Warm air leaves a robot's hull through a filter in its deck, under an outer cover. It must go outside, and not back to the intake. Datum: filter centre on the deck's top; x left, y rear, z up, in mm.

- Filter hood: 150 square, 30 high. Flow 60 m³/h.
- The deck ends at y 98. Behind it a ledge lies 8 lower.
- The cover's rear wall is at y 154, with an opening from x 8 to 178, up to z 94. Beyond x 93 the opening must stay free for incoming air.
- On the ledge, inside the air's path: a radio antenna at (33, 123), up to z 72, and a low socket at (65, 123).
- M4 threads in the deck at x ±100, y ±60.
- Room: x −124, z 98.
- 120 a year.

A metal duct would screen the antenna that stands in its mouth, so this one is 1.5 mm ABS. At 120 a year I cut it flat on a router and bend it hot, without a mould. A laser would melt the edges, and burning ABS gives off hydrogen cyanide.

It is a box open at the bottom, 176 mm wide and 85 mm high, which clears the filter's hood by 11.5 mm a side. It runs back to y 152, just short of the cover's wall. There a rear wall closes it up to x 8, and the rest is the mouth. Inside, that is about 78 × 90 mm, so the air leaves at 60 / 3,600 / 0.0071 = 2.3 m/s.

Behind the deck the walls step down to 1 mm above the ledge, to keep the leak small. Two 20 mm feet turn outward for the screws, with 5.5 mm holes that forgive a hand-bent part.

The model, in CadQuery:

```python
"""Air duct, in the robot's own coordinates: the brief's datum lies at (-93, 230, 441), and the axes point the same way."""

import cadquery as cq

BELLY_T = 2.5
HULL_FRONT = -414
HULL_BACK = 383
HULL_TOP = 433
RIM_LONG = 740
LEDGE_Y = HULL_FRONT + BELLY_T + RIM_LONG
DECK_T = 4
DECK_GAP = 4
DECK_Z = HULL_TOP + DECK_GAP
DECK_TOP = DECK_Z + DECK_T
OUTLET = (-93, 230)
DUCT_W, DUCT_H, DUCT_T, DUCT_FOOT, DUCT_END, DUCT_GAP = 176, 85, 1.5, 20, HULL_BACK - 1, 0.3  # from the outlet to the right half of the rear opening
DUCT_HOLES = [(OUTLET[0] + a * (DUCT_W / 2 + 12), OUTLET[1] + b * 60) for a in (-1, 1) for b in (-1, 1)]
OPENING_W = 170
M4_CLEAR = 4.5

right, left, front, top = OUTLET[0] - DUCT_W / 2, OUTLET[0] + DUCT_W / 2, OUTLET[1] - DUCT_W / 2, DECK_TOP + DUCT_H
low, notch, bend, lap = HULL_TOP + 1, DECK_TOP + 8, 2 * DUCT_T, DUCT_T + DUCT_GAP
length, height = DUCT_END - front, top - low


def block(along, x, y, z, r):
    """A block on the duct's footprint, its top edges rounded in one direction."""
    return (
        cq.Workplane("XY", origin=(OUTLET[0], (front + DUCT_END) / 2, low))
        .box(x, y, z, centered=(True, True, False))
        .edges(f"|{along} and >Z")
        .fillet(r)
    )


def corner(at, way):
    """Relief where two bends meet at a top corner."""
    return [(at + way * lap, top - bend - 2), (at + way * bend, top - bend - 2), (at + way * bend, top)]


# Top and side walls
side = [
    (front + lap, notch),
    *corner(front, 1),
    *corner(DUCT_END, -1)[::-1],
    (DUCT_END - lap, low),
    (LEDGE_Y + 2, low),
    (LEDGE_Y + 2, notch),
]
side_outline = cq.Workplane("YZ", origin=(right, 0, 0)).polyline(side).close().extrude(DUCT_W)
sides = (
    block("Y", DUCT_W, length, height, bend)
    .cut(block("Y", DUCT_W - 2 * DUCT_T, length, height - DUCT_T, DUCT_T))
    .intersect(side_outline)
)

# Front wall, and the rear wall beside the opening
front_wall = [
    (right + bend, DECK_TOP),
    (right + bend, notch),
    (right + lap, notch),
    *corner(right, 1),
    *corner(left, -1)[::-1],
    (left - lap, notch),
    (left - bend, notch),
    (left - bend, DECK_TOP),
]
rear_wall = [(right + lap, low), *corner(right, 1), (-OPENING_W / 2, top), (-OPENING_W / 2, low)]
front_outline = cq.Workplane("XZ", origin=(0, front, 0)).polyline(front_wall).close().extrude(front - OUTLET[1])
rear_outline = cq.Workplane("XZ", origin=(0, DUCT_END, 0)).polyline(rear_wall).close().extrude(DUCT_END - OUTLET[1])
ends = block("X", DUCT_W, length, height, bend).cut(
    block("X", DUCT_W, length - 2 * DUCT_T, height - DUCT_T, DUCT_T)
)

# Bent feet on the deck
foot = (
    cq.Workplane("XZ", origin=(0, front + lap, 0))
    .moveTo(right - DUCT_FOOT, DECK_TOP)
    .lineTo(right + DUCT_T - bend, DECK_TOP)
    .tangentArcPoint((bend, bend))
    .lineTo(right + DUCT_T, notch)
    .lineTo(right, notch)
    .lineTo(right, DECK_TOP + bend)
    .tangentArcPoint((-DUCT_T, -DUCT_T))
    .lineTo(right - DUCT_FOOT, DECK_TOP + DUCT_T)
    .close()
    .extrude(-(LEDGE_Y - 2 - front - lap))
)

holes = (
    cq.Workplane("XY", origin=(0, 0, DECK_TOP))
    .pushPoints(DUCT_HOLES)
    .circle((M4_CLEAR + 1) / 2)
    .extrude(2 * DUCT_T)
)

result = (
    sides
    .union(ends.intersect(front_outline))
    .union(ends.intersect(rear_outline))
    .union(foot)
    .union(foot.mirror("YZ", (OUTLET[0], 0, 0)))
    .cut(holes)
)
```
